This part forms the front and both sides of the sample chamber on a laboratory shaker. It stands on the machine's top at z = 0, and a deck inside it lies flush at z = 70 mm. The lid above has the same outside plan: x = ±142, y = −100 to 120, front corners of 38 mm radius. The lid's lower edge is at z = 71.5; it turns back by 100° about a pivot at y = 110, z = 59, where an M3 screw enters the hinge from each side. At the front a latch, pulled with up to 30 N, takes two M3 screws from inside at x = 0, z = 48.5 and 58.5. A release key must reach a lock behind the right side at y = −20, z = 43.5. Users wipe everything with 70% ethanol. Yearly need: 300.

Three walls with two large round corners can be one strip, so the visible front has no seam. I use 1.5 mm DC01, laser cut, bent to 38 mm outside radius at both corners, then welded to the deck and floor and powder coated against ethanol.

The rear is left open, because the deck can close it. The sides run on to y = 120, level with the lid.

The upper rear corners need care. The lid's lower edge passes 12.5 mm from the pivot as it turns, but a square corner would lie √(10² + 11²) = 14.9 mm away and collide. Rounded to 10 mm, the corner reaches only 11 mm, which leaves 1.5 mm.

The holes are 3.2 mm for the hinge screws, 3.4 mm for the latch, and 6 mm for the key, in the right side only.

The part in FreeCAD (millimetres):

```python
"""Chamber wall."""

import FreeCAD as App
import Part
from FreeCAD import Vector

T = 1.5
FOOT_H, BASE_T = 4, 10
FLOOR = FOOT_H + BASE_T
HEIGHT = 326
TOP_W = 284
RAISE = 15
FRONT, BACK, CORNER_R = -100, 120, 38
CHAMBER_Z = FLOOR + HEIGHT + RAISE
CHAMBER_H = 70
PIVOT_Y = 110
PIVOT_Z = 59
HINGE_X = 129.5
LOCK_AT = (HINGE_X, -45)
LOCK_Z = CHAMBER_Z + CHAMBER_H - T
LOCK_RELEASE = (25, -25)
LATCH_SCREWS = [(0, -12), (0, -22)]
LATCH_Z = CHAMBER_Z + CHAMBER_H + 0.5
X, Y = Vector(1, 0, 0), Vector(0, 1, 0)
INNER = TOP_W / 2 - T


def edges_at(shape, y, z):
    """The edges whose centre is at this y and z."""
    return [e for e in shape.Edges
            if abs(e.CenterOfMass.y - y) < 0.01 and abs(e.CenterOfMass.z - z) < 0.01]


def block(half_w, front, r):
    """A block up to the back, with its upright front edges rounded."""
    box = Part.makeBox(2 * half_w, BACK - front, CHAMBER_H, Vector(-half_w, front, 0))
    return box.makeFillet(r, edges_at(box, front, CHAMBER_H / 2))


def holes(shape, places, d, axis, depth=400):
    """Cuts holes into the shape, to both sides of the places."""
    return shape.cut([Part.makeCylinder(d / 2, 2 * depth, p - axis * depth, axis) for p in places])


wall = block(TOP_W / 2, FRONT, CORNER_R).cut(block(INNER, FRONT + T, CORNER_R - T))
wall = wall.makeFillet(BACK - PIVOT_Y, edges_at(wall, BACK, CHAMBER_H))
wall = holes(wall, [Vector(0, PIVOT_Y, PIVOT_Z)], 3.2, X)
wall = holes(wall, [Vector(INNER, LOCK_AT[1] + LOCK_RELEASE[0], LOCK_Z - CHAMBER_Z + LOCK_RELEASE[1])], 6, X, 5)  # to free the lock without power
wall = holes(wall, [Vector(x, 0, LATCH_Z - CHAMBER_Z + z) for x, z in LATCH_SCREWS], 3.4, Y)

result = wall
Part.show(result)
```
